This is the rear half of a spraying drone's load-bearing body. Datum: centre line, y aft, z up from the underside.
- Side arm hinge blocks: outer faces at x ±240, y 168, z 33, pointing 24.5° aft of sideways, falling 1.5°, tops leaning 11.2° forward.
- Tail block: face at y 365, z 38, pointing aft, rising 5°.
- Each block (45 x 48 mm) is held from below by two M6 screws, 57 and 77 mm inboard of its face, and two 4 mm dowels between them, 18 mm apart.
- Lift: 132 N an arm, 650 mm beyond the side faces, 328 mm beyond the tail's.
- The side arms fold 114° forward and the tail arm 70° down; the body is open where they swing.
- Two beams underneath, 25 mm wide: M5 screws on their centre lines at x ±183, y -17, 65, 174 and 259.
- The front half meets it at y -46, and cables pass between the two at x ±183.
- Clear openings: tank, 332 mm wide, forward of y 103, its aft corners cut off by 35 mm; battery pack, 220 x 88 mm with 0.3 mm of play all round, centred on y 197.
- A 190 x 36 mm circuit board at y 127, its underside at z 10, stays dry. M3 screws hold it at x ±90, y 114 and 140, and together with the battery's socket at x ±37, y 127.
- The cover meets it at z 38, is held by M4 screws at x ±187, y 96, at x ±160, y 212 and at x ±48, y 289, and passes down the weight of the full tank (about 17 kg) and the 6.4 kg battery.
- Outdoors, crop chemicals; 10,000 a year.

Three arms pull on a body with two large holes in it, so the load has to run round the wells to the beams. At 10,000 a year a die-casting in A380 gives seats, spars and board posts in one piece.

About the inner edge of its seat, a side arm's moment is 132 N x 0.736 m = 97 N·m. That puts roughly 3 kN into the outer M6 screw. Each block therefore stands on a hollow pedestal with 4 mm walls and a 6 mm top.

Spars 3 and 4.5 mm thick, reaching 27 mm above the underside, lead from the pedestals across the beams and round the battery well. The floor is 2.7 mm thick, with 5 mm soles where the pedestals meet their spars.

End walls 3 mm thick, with notches for cable glands, close a dry bay round the board; its long walls are those of the two wells, 2 mm thick. The rest drains through 4 mm holes and the arms' openings. In the channels beside the tank the beams would cover a hole in the floor, and water would stand at least 2 mm deep. Each channel therefore has its 4 mm hole through the outer wall, at y -32, z 5, with its lower edge 0.3 mm above the floor. Dowel, screw and thread holes and these two drains are drilled in a jig, and paint protects the casting.

CAD program (build123d, mm):

```python
"""Rear tray. Its underside lies at z 432. The front tray shares this code, so its sizes, hub board and radio link stand here too."""

import math
from collections import namedtuple
from functools import cache
from build123d import *

CUT = Mode.SUBTRACT
DRAFT = 1
PITCH = {3: 0.5, 4: 0.7, 5: 0.8, 6: 1, 8: 1.25, 12: 1.75}  # ISO 261 coarse threads
CLEAR = {3: 3.4, 4: 4.5, 5: 5.5, 6: 6.6}  # ISO 273 medium


def both(spots):
    """These spots, and their mirror images left of the centre line."""
    return [*spots, *((-p[0], *p[1:]) for p in reversed(spots) if p[0])]


def rect(x0, x1, y0, y1):
    return [(x0, y0), (x1, y0), (x1, y1), (x0, y1)]


def centred(length, width, x=0, y=0):
    return rect(x - length / 2, x + length / 2, y - width / 2, y + width / 2)


Arm = namedtuple("Arm", "name kind face heading rise length side lean fold hand hub blades slid")
FRONT_FACE, FRONT_HEADING, FRONT_RISE, FRONT_LENGTH, FRONT_LEAN, FRONT_FOLD = (255, -152, 495), 26, 6, 655, 11, 120
REAR_FACE, REAR_HEADING, REAR_RISE, REAR_LENGTH, REAR_LEAN, REAR_FOLD = (240, 168, 465), 24.5, -1.5, 650, -11.2, 114
left = lambda p: (-p[0], *p[1:])
ARMS = [
    Arm("nose", "Nose", (0, -300, 495), -90, 3, 398, 0, 0, 70, 1, 48, (178, 173), 0),
    Arm("front right", "Front", FRONT_FACE, -FRONT_HEADING, FRONT_RISE, FRONT_LENGTH, 1, FRONT_LEAN, FRONT_FOLD, -1, -8, (57, 51), 0),
    Arm("rear right", "Rear", REAR_FACE, REAR_HEADING, REAR_RISE, REAR_LENGTH, -1, REAR_LEAN, REAR_FOLD, 1, -13, (-73, -69), 0),
    Arm("tail", "Tail", (0, 365, 470), 90, 5, 328, 0, 0, 70, -1, 90, (-38, -35), 0),
    Arm("rear left", "Rear", left(REAR_FACE), 180 - REAR_HEADING, REAR_RISE, REAR_LENGTH, 1, REAR_LEAN, REAR_FOLD, -1, 62, (-57, -53), 0),
    Arm("front left", "Front", left(FRONT_FACE), 180 + FRONT_HEADING, FRONT_RISE, FRONT_LENGTH, -1, FRONT_LEAN, FRONT_FOLD, 1, 120, (67, 71), 114),
]
ROOT_W = 45
ROOT_H = 48
ROOT_MOUTH = -48
ROOT_SCREWS = (-57, -77)
ROOT_THREAD = 6
ROOT_DOWELS = (-9, 9)
DOWEL_D = 4
ROOT_MIDDLE = sum(ROOT_SCREWS) / 2
DOWEL_PRESS = DOWEL_D - 0.02
GROMMET_HOLE = 14
LOOM_BORE = 9.3
BREATHER_HOLE = 8.4
HEAT_PAD_SIZE = (50, 16)
HEAT_PAD_T = 2
WALL, BELLY_Z, SEAM_Z, FRONT_TOP, REAR_TOP, SPLIT_Y = 2, 432, 470, 530, 500, -46
WING = both([(0, -245, 60), (125, -222, 150), (238, -181), (265, -127), (214, -62, 20), (201, SPLIT_Y)])
WING_TOP = both([(0, -196, 60), (120, -184, 150), (241, -168), (261, -127), (211, -64, 20), (199, SPLIT_Y - 3)])
WING_BELLY = both([(0, -215, 60), (118, -196, 150), (196, -179), (201, -127), (200, -66, 20), (197, SPLIT_Y - 2)])
SNOUT = both([(34, -298), (50, -240, 20), (54, -170)])
WELL_X, WELL_Y, WELL_CORNER, CHANNEL_X = 166, 103, 35, 201
CHANNEL_DRAIN = (-32, BELLY_Z + 5)  # y and z in a channel's outer wall; the beams would shut a hole in its floor
REAR = both([(WELL_X - WELL_CORNER, WELL_Y), (WELL_X, WELL_Y - WELL_CORNER), (WELL_X, SPLIT_Y), (CHANNEL_X, SPLIT_Y), (CHANNEL_X, 112), (249, 143), (225, 196), (200, 270), (52, 304), (36, 363)])
BATTERY_Y = 197
BATTERY_L = 220
BATTERY_W = 88
BATTERY_WELL = centred(BATTERY_L + 2, BATTERY_W + 2, 0, BATTERY_Y)
BATTERY_GUIDES, BATTERY_PLAY = ((-80, 80), (-24, 24)), 0.3
FRONT_POSTS = both([(158, -183), (77, -187), (122, -62)])
REAR_POSTS = both([(187, 96), (160, 212), (48, 289)])
POST_D = 8
POST_THREAD_L = 9
BOLT_BOSS_H = 10
BOARD_POST_D = 6.5
BOARD_THREAD_L = 7
PEDESTAL, PEDESTAL_T, PEDESTAL_WALL = (38, 24), 6, 4
BAY_X = 104
BAY_FRONT = -158
BAY_WALL = 3
GASKET_W = 4
GLAND_Z = 461
GLAND_T = 7
GLAND_WALL = 2
TRUNK_BORE = 12.4
BUS_BORE = 3
BEAM_X = 183
BEAM_H = 20
GEAR_Y = 45
CAMERA_Y, LAMP_X, EYE_SCREW, EYE_LEAD_D = -146, 52, 11, 8
FLOOR_GROMMETS, BREATHERS = [(0, -60), (88, 127)], [(-60, -60), (-84, 127)]
HUB_AT = (0, -98, 442)
HUB_HOLES = centred(160, 40)
LINK_AT, LINK_PAD_SQUEEZE = (-37, 12), 0.4  # the radio link, on the hub board
LINK_SINK = (HUB_AT[0] + LINK_AT[0], HUB_AT[1] + LINK_AT[1], HUB_AT[2] - HEAT_PAD_T + LINK_PAD_SQUEEZE)
POWER_AT = (0, 127, 442)
POWER_HOLES = centred(180, 26)
SOCKET_SCREWS = both([(37, 0)])
BOARD_RESTS = [(0, -2), (-46, -6), (46, -6)]  # posts that bear the push of the plugs on the hub board
LEG_TOP = (BEAM_X, -179, BELLY_Z - BEAM_H)
MOUNT_BOLTS = (-35, 50)
HANGER_BOLTS = (-46, 36)
TANK_Y = 29


def tan(degrees):
    return math.tan(math.radians(degrees))


def outline(points, r=0, inset=0, z=0):
    """A sketch through anticlockwise corners (x, y) or (x, y, radius), rounded and drawn in by inset."""
    spots, corners = [Vector(p[0], p[1], z) for p in points], []
    for k, spot in enumerate(spots):
        a, b = (spot - spots[k - 1]).normalized(), (spots[(k + 1) % len(spots)] - spot).normalized()
        turn = math.atan2(a.cross(b).Z, a.dot(b))
        spot += Vector(-a.Y - b.Y, a.X + b.X) * (inset / (1 + a.dot(b)))
        radius = points[k][2] if len(points[k]) > 2 else r
        if radius:
            radius = max(radius - inset * math.copysign(1, turn), 0.4)
            run = radius * math.tan(abs(turn) / 2)
            corners.append((spot - a * run, spot + (b - a).normalized() * (radius / math.cos(turn / 2) - radius), spot + b * run))
        else:
            corners.append((spot,))
    edges = []
    for corner, following in zip(corners, corners[1:] + corners[:1]):
        if len(corner) > 1:
            edges.append(Edge.make_three_point_arc(*corner))
        edges.append(Edge.make_line(corner[-1], following[0]))
    return Face(Wire(edges))


def pad(points, z0, z1, r=0, draft=DRAFT, inset=0, on=Plane.XY, mode=Mode.ADD):
    """A sketch raised or sunk from z0 to z1; it narrows by the draft on the way."""
    sketch = on * outline(points, r, inset, z0)
    if not draft:
        return extrude(sketch, abs(z1 - z0), dir=on.z_dir * math.copysign(1, z1 - z0), mode=mode)
    return loft([sketch, on * outline(points, r, inset + abs(z1 - z0) * tan(draft), z1)], ruled=True, mode=mode)


def cones(spots, d, z0, z1, draft=DRAFT, on=Plane.XY):
    height, way = abs(z1 - z0), on.z_dir * math.copysign(1, z1 - z0)
    starts = [Plane(on.from_local_coords((x, y, z0)), on.x_dir, way) for x, y in spots]
    return [Solid.make_cone(d / 2, d / 2 - height * tan(draft), height, s) if draft else Solid.make_cylinder(d / 2, height, s) for s in starts]


def bosses(spots, d, z0, z1, draft=DRAFT, on=Plane.XY):
    add(cones(spots, d, z0, z1, draft, on))


def holes(spots, d, z0, z1, draft=0, on=Plane.XY):
    add(cones(spots, d, z0, z1, draft, on), mode=CUT)


def crowned(base, crown, z0, z1, r, inset, fullness):
    """A skin that rises from one outline and rolls over to a smaller one."""
    sections, last = [], math.radians(78)
    for k in range(6):
        rise = math.sin(last * k / 5) / math.sin(last)
        share = fullness * (1 - math.cos(last * k / 5)) / (1 - math.cos(last)) + (1 - fullness) * rise
        points = [(p[0] + (q[0] - p[0]) * share, p[1] + (q[1] - p[1]) * share, *p[2:]) for p, q in zip(base, crown)]
        sections.append(outline(points, r, inset, z0 + (z1 - z0) * rise))
    loft(sections)


def level(part, z):
    """The edges that lie at height z."""
    return [e for e in part.edges() if all(abs((e @ t).Z - z) < 1e-4 for t in (0, 0.4, 1))]


def spot(frame, x=0, y=0, z=0):
    return (frame * Pos(x, y, z)).position


MIDDLE = [(0, 0)]
ALONG_X = Plane.YZ  # sketch (y, z), depth x
FLIP = Rot(180, 0, 0)


def arm_frame(arm):
    return Pos(arm.face) * Rot(0, 0, arm.heading) * Rot(0, -arm.rise, 0)


def root_seat(arm):
    """The middle of the hinge root's lower face; z points up."""
    half = (ROOT_H if arm.side else ROOT_W) / 2 - (ROOT_MOUTH - ROOT_MIDDLE) * tan(DRAFT)
    return arm_frame(arm) * Rot(arm.side * arm.lean, 0, 0) * Pos(ROOT_MIDDLE, 0, -half)


BEAM_BOLTS = sorted([*(GEAR_Y + end * (LEG_TOP[1] + y) for end in (1, -1) for y in MOUNT_BOLTS), *(TANK_Y + y for y in HANGER_BOLTS)])
FRONT_ARMS, REAR_ARMS = [a for a in ARMS if a.face[1] < 0], [a for a in ARMS if a.face[1] > 0]
DROP_GATES = {"nose": rect(-19.5, 8, -27, 27), "tail": rect(-29.5, 8, -50, 50)}  # a lowered centre arm rests on the belly at its gate's edge


@cache
def front_skin(up, inset=0):
    z = FRONT_TOP - inset if up > 0 else BELLY_Z + inset
    with BuildPart() as skin:
        pad(SNOUT, SEAM_Z, z, 7, 5, inset)
        crowned(WING, WING_TOP if up > 0 else WING_BELLY, SEAM_Z, z, 7, inset, 0.75 if up > 0 else 0.35)
    return skin.part


@cache
def rear_skin(up, inset=0):
    z = REAR_TOP - inset if up > 0 else BELLY_Z + inset
    with BuildPart() as skin:
        pad(REAR, SEAM_Z, z, 7, 1.5, inset)
        pad(BATTERY_WELL, SEAM_Z, z, 9, -1.5, -inset, mode=CUT)
        if not inset:
            fillet(level(skin, z), 2.5)
    return skin.part


def arm_gates(arms, up):
    """The openings in which the arms swing."""
    gates = []
    for arm in arms:
        plan = Plane(Pos(*arm.face[:2], 0) * Rot(0, 0, arm.heading))
        reach = {"Front": (-75, 64), "Rear": (-59, 39)}.get(arm.kind)
        if not arm.side:
            points = rect(-12, 8, -27, 27) if up > 0 else DROP_GATES[arm.name]
            z = arm.face[2] + 25 if up > 0 else BELLY_Z - 1
        else:
            points = [(-10, -27), (8, -27), (8, reach[1] + 6), reach, (ROOT_MOUTH - 4, 20)]
            points = points if arm.side > 0 else [(x, -y) for x, y in reversed(points)]
            z = arm.face[2] + (29 if up > 0 else -34)
        with BuildPart() as gate:
            pad(points, SEAM_Z, z, 2, 2, on=plan)
        gates.append(gate.part)
    return gates


def cable_gates():
    """Where the side channels of the two trays open into each other."""
    with BuildPart() as gates:
        for x in (-BEAM_X, BEAM_X):
            pad(centred(22, 18, x, SPLIT_Y), SEAM_Z, BELLY_Z + 14, draft=3)
    return gates.solids()


def seat_plan(arm):
    """The ground plan under a hinge root's seat; x runs along the arm."""
    middle = spot(root_seat(arm), z=-PEDESTAL_T)
    return Plane(Pos(middle.X, middle.Y, 0) * Rot(0, 0, arm.heading))


def pedestal(arm, grow, drop):
    """A hollow block from the belly to the face of a hinge root."""
    with BuildPart() as block:
        pad(centred(*PEDESTAL), arm.face[2] - 15, BELLY_Z, 6, -1.5, -grow, seat_plan(arm))
        split(bisect_by=Plane(root_seat(arm) * Pos(0, 0, -drop) * Rot(0, 0 if drop else DRAFT, 0)), keep=Keep.BOTTOM)
    return block.part


def link_sink(inset=0):
    """A hollow block in the belly, which takes the radio link's heat from the hub board through a gap pad."""
    x, y, top = LINK_SINK
    with BuildPart() as block:
        pad(centred(*HEAT_PAD_SIZE, x, y), top - inset, BELLY_Z, 3, -4, inset)
    return block.part


def root_screw_places(arm):
    return [root_seat(arm) * Pos(x - ROOT_MIDDLE, 0, -PEDESTAL_T) * FLIP for x in ROOT_SCREWS]


def root_dowel_places(arm):
    return [root_seat(arm) * Pos(0, y, 0) for y in ROOT_DOWELS]


def ribs(lines, z0, z1, mode=CUT, thick=2.2, draft=DRAFT):
    """Ribs from point to point, on both sides of the centre line."""
    with BuildPart() as web:
        for a, b in {*lines, *((left(b), left(a)) for a, b in lines)}:
            pad(rect(0, math.dist(a, b), -thick / 2, thick / 2), z0, z1, draft=draft, on=Plane((*a, 0), (b[0] - a[0], b[1] - a[1], 0), (0, 0, 1)))
    add(web.part, mode=mode)


FRONT_BAY = rect(-BAY_X - GASKET_W / 2, BAY_X + GASKET_W / 2, BAY_FRONT - GASKET_W / 2, SPLIT_Y)
REAR_BAY = rect(-BAY_X - GASKET_W / 2, BAY_X + GASKET_W / 2, WELL_Y, BATTERY_WELL[0][1])
GLANDS = {"nose": (0, BAY_FRONT, 90, LOOM_BORE), "front right": (BAY_X, -100, 0, LOOM_BORE), "front left": (-BAY_X, -100, 0, LOOM_BORE),
          "fore trunk": (BAY_X, -78, 0, TRUNK_BORE), "fore bus": (-BAY_X, -78, 0, BUS_BORE), "aft trunk": (BAY_X, 117, 0, TRUNK_BORE), "aft bus": (-BAY_X, 111.5, 0, BUS_BORE),
          "rear right": (BAY_X, 136, 0, LOOM_BORE), "rear left": (-BAY_X, 124.5, 0, LOOM_BORE), "tail": (-BAY_X, 140.5, 0, LOOM_BORE)}
Half = namedtuple("Half", "skin arms posts top bay walls spars soles roof_ribs drains screws rests grommet breather")
SIDE_SOLE, SOLE_T, REAR_FLOOR_T = [(133, 161), (158, 97), (201, 84), (230, 200)], 5, 2.7
FRONT_HALF = Half(
    front_skin, FRONT_ARMS, FRONT_POSTS, FRONT_TOP, FRONT_BAY,
    walls=[((BAY_X, SPLIT_Y), (BAY_X, BAY_FRONT - 1)), ((-BAY_X, BAY_FRONT), (BAY_X, BAY_FRONT))],
    spars={(3.8, 21): [((186, -130), (BAY_X, -157)), ((188, -99), (BAY_X, -52)), ((180, -113), (BAY_X, -131)), ((-BAY_X, -131), (BAY_X, -131)), ((188, -99), (188, -47)),
                       ((14, -218), (40, BAY_FRONT)), ((-158, -183), (158, -183)), ((158, -183), (200, -135))]},
    soles={},
    roof_ribs=[((146, -54), (146, -174)), ((BAY_X, -112), (160, -112)), ((-196, -84), (196, -84))],
    drains=both([(140, -134), (124, -94), (160, -62), (132, -166), (60, -171), (0, -171), (0, -200), (50, -196), (190, -160), (194, -68)]),
    screws=[(HUB_AT[0] + x, HUB_AT[1] + y) for x, y in HUB_HOLES], rests=[(HUB_AT[0] + x, HUB_AT[1] + y) for x, y in BOARD_RESTS], grommet=FLOOR_GROMMETS[0], breather=BREATHERS[0])
REAR_HALF = Half(
    rear_skin, REAR_ARMS, REAR_POSTS, REAR_TOP, REAR_BAY,
    walls=[((BAY_X, WELL_Y), (BAY_X, BATTERY_WELL[0][1]))],
    spars={(4.5, 27): [((204, 190), (BAY_X, 150)), ((200, 118), (146, 90)), ((167, 68), (130, 105)), ((158, 97), (133, 161)), ((106, 155.5), (117, 155.5)), ((BAY_X, 241), (117, 241))],
           (3, 27): [((29, 330), (29, 243.5)), ((29, 304), (52, 304)), ((96, 243.5), (209, 243.5)),
                     ((35, 243), (67, 300)), ((73, 299), (111, 243.5)), ((118, 243.5), (143, 283)), ((149, 282), (172, 243.5))]},
    soles={REAR_FLOOR_T: [REAR], SOLE_T: [SIDE_SOLE, [left(p) for p in reversed(SIDE_SOLE)], rect(-29, 29, 270, 328)]},
    roof_ribs=[((-120, 256), (120, 256)), ((36, 244), (36, 300))],
    drains=both([(125, 130), (138, 200), (72, 258), (0, 253), (182, 232), (110, 276), (146, 256), (168, 266), (39, 274), (38, 318)]),
    screws=[(POWER_AT[0] + x, POWER_AT[1] + y) for x, y in POWER_HOLES + SOCKET_SCREWS], rests=[], grommet=FLOOR_GROMMETS[1], breather=BREATHERS[1])


def beam_bolts(half):
    return [p for p in both([(BEAM_X, y) for y in BEAM_BOLTS]) if (p[1] < SPLIT_Y) == (half is FRONT_HALF)]


def gland_place(name):
    x, y, turn, _ = GLANDS[name]
    return Pos(x, y, GLAND_Z) * Rot(0, 0, turn)


def gland_outline(bore):
    r = bore / 2 + GLAND_WALL
    return both([(r - 0.4, -r, 2), (r + 0.2, SEAM_Z - GLAND_Z)])


def gland_notch(place, bore):
    pad(gland_outline(bore), -GLAND_T / 2, GLAND_T / 2, draft=0, on=Plane(place * ALONG_X.location), mode=CUT)


def battery_guides(z):
    """Ribs in the well, from the seam to z, which hold the pack closer than its socket does."""
    with BuildPart() as guides:
        for x in BATTERY_GUIDES[0]:
            pad(centred(4, BATTERY_W + 6, x, BATTERY_Y), SEAM_Z, z)
        for y in BATTERY_GUIDES[1]:
            pad(centred(BATTERY_L + 6, 4, 0, BATTERY_Y + y), SEAM_Z, z)
        pad(centred(BATTERY_L, BATTERY_W, 0, BATTERY_Y), SEAM_Z, z, 0, -0.55, -BATTERY_PLAY, mode=CUT)
    return guides.solids()


@cache
def tray_casting(front):
    """A node of the frame: it carries three arms and is bolted to both side beams."""
    half = FRONT_HALF if front else REAR_HALF
    with BuildPart() as room:
        add(half.skin(-1, WALL))
        ribs(half.walls, SEAM_Z, BELLY_Z, thick=BAY_WALL, draft=-DRAFT)
        for (thick, height), lines in half.spars.items():
            ribs(lines, BELLY_Z, BELLY_Z + height, thick=thick)
        for thick, soles in half.soles.items():
            for sole in soles:
                pad(sole, BELLY_Z, BELLY_Z + thick, draft=2, mode=CUT)
        if front:
            add(link_sink(), mode=CUT)
        else:
            bosses([half.grommet, half.breather], GROMMET_HOLE + 8, BELLY_Z + WALL, BELLY_Z + REAR_FLOOR_T + 1, -10)  # their seats
        holes(half.posts, POST_D, SEAM_Z, BELLY_Z, -DRAFT)
        holes(beam_bolts(half), POST_D + 2, BELLY_Z + BOLT_BOSS_H, BELLY_Z, -2)
        holes(half.screws + half.rests, BOARD_POST_D, HUB_AT[2], BELLY_Z, -2)
        add([pedestal(a, PEDESTAL_WALL, 0) for a in half.arms], mode=CUT)
    with BuildPart() as piece:
        add(half.skin(-1))
        add(room.part, mode=CUT)
        add([*arm_gates(half.arms, -1), *cable_gates(), *(pedestal(a, 0, PEDESTAL_T) for a in half.arms)], mode=CUT)
        for name, (_, y, _, bore) in GLANDS.items():
            if (y < SPLIT_Y) == front:
                gland_notch(gland_place(name), bore)
        if front:
            add(link_sink(WALL), mode=CUT)
        else:
            add(battery_guides(BELLY_Z + 3))
        for spots, d in (([half.grommet], GROMMET_HOLE), ([half.breather], BREATHER_HOLE), (half.drains, 4), *([(EYES, EYE_LEAD_D), (EYE_SCREWS, CLEAR[3])] * front)):
            holes(spots, d, BELLY_Z, BELLY_Z + (WALL if front else REAR_FLOOR_T), -2)
        holes(half.posts, 3, SEAM_Z, SEAM_Z - POST_THREAD_L, 1.5)
        holes(beam_bolts(half), 3.9, BELLY_Z + BOLT_BOSS_H, BELLY_Z + WALL, 2)
    return piece.part


EYES = [(x, CAMERA_Y) for x in (0, -LAMP_X, LAMP_X)]
EYE_SCREWS = [(x + end * EYE_SCREW, y) for x, y in EYES for end in (1, -1)]
half = REAR_HALF

with BuildPart() as piece:
    add(tray_casting(half is FRONT_HALF))
    for arm in half.arms:
        for place in root_screw_places(arm):
            holes(MIDDLE, CLEAR[ROOT_THREAD], 0, -PEDESTAL_T - 1, on=Plane(place))
        for place in root_dowel_places(arm):
            holes(MIDDLE, DOWEL_PRESS, 1, -PEDESTAL_T, on=Plane(place))
    holes(half.posts, 4, SEAM_Z, SEAM_Z - POST_THREAD_L)
    holes(half.posts, 4 - PITCH[4], SEAM_Z, SEAM_Z - POST_THREAD_L - 2)
    holes(beam_bolts(half), 5, BELLY_Z, BELLY_Z + BOLT_BOSS_H)
    holes(half.screws, 3, HUB_AT[2], HUB_AT[2] - BOARD_THREAD_L)
    holes(half.screws, 3 - PITCH[3], HUB_AT[2], HUB_AT[2] - BOARD_THREAD_L - 1)
    for side in (1, -1):
        holes([CHANNEL_DRAIN], 4, side * (CHANNEL_X - 5), side * (CHANNEL_X + 1), on=ALONG_X)

result = piece.part
```
